An iris in the microscope's light path must be centred by two finger screws. Design the piece that carries it; one per machine, 12 a year.

Datum: the light's axis, at the face where the iris's collar seats; x along the axis, y back, z up.

- Iris: spigot 24.96 mm in diameter, 8 long, locked after turning. Its collar is 34 mm in diameter.
- Fork: 10.04 mm between its cheeks, midway at x 5, with a 3 mm pin along x at y 23, z 0. The cheeks begin at y 18. Its floor is at y 29.5.
- Spring: 5.5 mm in diameter, 14 long when fitted, 12 N. It pushes forward from the fork's floor at z 11.
- Thumb screw: pushes back at x 6.5, z -19; its tip moves 0.75 mm either way from y -38.
- Floor screw: pushes up at x 6.5, y -16; its tip moves 1 mm either way from z -23.
- Housing: floor z -25, roof z 20, front wall y -45.

Neither screw may lose contact.

Two screws push, and one spring must hold the rocker to both. It is a plate of 6061-T6, 65.5 x 40 x 10 mm, milled and anodised black.

The pin runs in a slot 5.84 mm long and 3.04 mm high, centred on y 23, that allows 1.4 mm of slide each way. About the same pin the rocker tilts. The floor screw acts 39 mm from it and the iris sits 23 mm from it, so 1 mm at the screw moves the iris 0.6 mm.

That tilt also shifts the thumb screw's contact, 19 mm below the pin, by 19 / 39 = 0.49 mm, so the slide must reach 0.75 + 0.49 = 1.24 mm. A slot for 1 mm, enough for the thumb screw's 0.75 mm alone, would be 0.2 mm short: with both screws backed right out the thumb screw would lose contact, and with both right in the pin would jam the rocker. Behind the slot 27.5 - 23 - 2.92 = 1.6 mm of metal is left. With both screws right in, the rocker's top rear edge comes to y 27.5 + 1.24 + 17 / 39 = 29.2, 0.3 mm short of the fork's floor.

The iris's collar then reaches y 17 + 1.24 = 18.24 and would strike cheeks that begin at y 18, so the fork's designer is asked to begin them at y 18.5.

The spring pushes above the pin and the thumb screw answers below it. Together they turn the front down with 12 x (11 + 19) = 360 N mm, which presses on the floor screw with 360 / 39 = 9 N.

The front end moves 61 / 39 = 1.6 mm up or down; there are 2 mm below it and 20 - 17 = 3 mm above. The spring sits in a 6 mm hole, with 2 mm of metal on each side. The iris fits a 25 mm bore and is locked by an M3 set screw from the top.

The model, in CadQuery, doesn't include the fork:

```python
"""Iris rocker. The brief's datum lies at x 125.5, y 0, z 997 here."""

import cadquery as cq

LIGHT_Z = 997
IRIS_XS = (121, 162)
LENS_D = 25
PIN_D = 3
IRIS_RING = 4.5
IRIS_SPIGOT = 8
IRIS_PLAY = 0.04
FIELD_XS, FIELD_YS, FIELD_ZS = (IRIS_XS[0] + IRIS_RING, IRIS_XS[0] + IRIS_RING + 10), (-38, 27.5), (974, 1014)  # the field iris's rocker
FIELD_X = sum(FIELD_XS) / 2
FORK_FLOOR = 29.5
ROCKER_PIN_Y = 23
ROCKER_SLOT = 2.8  # 1.4 each way: the thumb screw moves 0.75, and the tilt shifts its contact by 0.49
ROCKER_SPRING = 14
ROCKER_SPRING_D = 5.5
ROCKER_SPRING_Z = 1008


def block(xs, ys, zs):
    """A box between these limits."""
    size = [abs(b - a) for a, b in (xs, ys, zs)]
    return cq.Workplane("XY", origin=(min(xs), min(ys), min(zs))).box(*size, centered=False)


def across(x, y, z):
    """Workplane of y and z; extrudes to the right."""
    return cq.Workplane("YZ", origin=(x, y, z))


def make_iris_rocker():  # carries the field iris; it slides and rocks on the fork's pin, and a spring holds it to both centring screws
    thickness = FIELD_XS[1] - FIELD_XS[0]
    lens_hole = across(FIELD_XS[0], 0, LIGHT_Z).circle(LENS_D / 2).extrude(thickness)
    pin_slot = (
        across(FIELD_XS[0], ROCKER_PIN_Y, LIGHT_Z)
        .slot2D(ROCKER_SLOT + PIN_D + IRIS_PLAY, PIN_D + IRIS_PLAY)
        .extrude(thickness)
    )
    screw_hole = (
        cq.Workplane("XY", origin=(FIELD_XS[0] + IRIS_SPIGOT / 2, 0, LIGHT_Z))
        .circle(3 / 2)
        .extrude(LENS_D)
    )
    spring_hole = (
        cq.Workplane("XZ", origin=(FIELD_X, FORK_FLOOR, ROCKER_SPRING_Z))
        .circle((ROCKER_SPRING_D + 0.5) / 2)
        .extrude(ROCKER_SPRING)
    )
    return (
        block(FIELD_XS, FIELD_YS, FIELD_ZS)
        .cut(lens_hole)
        .cut(pin_slot)
        .cut(screw_hole)
        .cut(spring_hole)
    )


result = make_iris_rocker()
```
